Please design the contact bar through which a robot charges when it backs into its dock. Two of them lie level, one above the other, in a plastic block, with their centres 17 mm apart. Keep at least 3 mm of air between them.

Measured from the block's face, the seat for the bar is 9 mm deep. The dock's sprung contact needs a flat at least 90 mm long and 8 mm high, standing 2 mm or more proud of that face. Each bar is held from behind by two M4 screws, 35 mm to either side of its middle, which reach up to 6 mm into it. The current enters at one of them.

The current is up to 30 A. The robot can push with 64 N on each bar, and the contact rubs at each docking. Indoor air with carton dust. 400 bars a year.

The bar carries 30 A, takes threads and is rubbed daily. Free-cutting brass does the first two well, and plating keeps the contact face from tarnishing. The section with its rounded edges is no stock size, and 400 × 0.1 = 40 m a year is too little to have it drawn. So the bar is sawn from a larger drawn flat, milled to its section and edges, drilled and tapped.

- Section 13 × 12 mm. The 12 mm depth puts the face 12 − 9 = 3 mm proud. The 13 mm height leaves 17 − 13 = 4 mm of air between the bars.
- The four long edges are rounded 1.5 mm, so that the dock's contact rides on without catching. A flat 10 mm high remains.
- Length 100 mm, which gives the contact 5 mm to spare at each end.
- Two blind M4 threads, 7 mm deep, 70 mm apart. The drill's point ends about 10.1 mm in, so 1.9 mm of metal remains and the contact face stays whole.

CAD program (build123d, mm):

```python
"""Charge bar. x runs along it and y up. z = 0 is its back, on the seat's floor, 9 mm behind the block's face; the contact face is at z = 12."""

import functools
from build123d import *

PITCH = {3: 0.5, 4: 0.7, 5: 0.8, 6: 1, 8: 1.25}  # ISO metric coarse
TAP_DRILL = {3: 2.5, 4: 3.3, 5: 4.2, 6: 5, 8: 6.8}
LEAD_IN = 0.5
BAR_L = 100
BAR_H = 13
BAR_T = 12
BAR_SCREWS = 70
BAR_EDGE = 1.5
DOWN = (0, 0, -1)


def drilled_depth(d, depth):
    return depth + 3 * PITCH[d]


@functools.cache
def tapped(d, depth):
    """A blind tapped hole from the origin down: lead-in, thread, the tap drill's run and its point."""
    r, core, deep = d / 2, TAP_DRILL[d] / 2, drilled_depth(d, depth)
    section = [(0, 0), (r + LEAD_IN, 0), (r, -LEAD_IN), (r, -depth), (core, -depth), (core, -deep), (0, -deep - 0.6 * core)]
    return Solid.revolve(Face(Wire.make_polygon([(x, 0, z) for x, z in section])), 360, Axis.Z)


def facing(point, way):
    """A place at a point, with z along a way: a screw's head lies that way."""
    return Location(Plane(origin=point, z_dir=way))


BAR_THREAD = 7

with BuildPart() as bar:
    with BuildSketch(Plane.YZ):
        with Locations((0, BAR_T / 2)):
            RectangleRounded(BAR_H, BAR_T, BAR_EDGE)
    extrude(amount=BAR_L / 2, both=True)
    with Locations(*[facing((side * BAR_SCREWS / 2, 0, 0), DOWN) for side in (1, -1)]):
        add(tapped(4, BAR_THREAD), mode=Mode.SUBTRACT)

result = bar.part
```
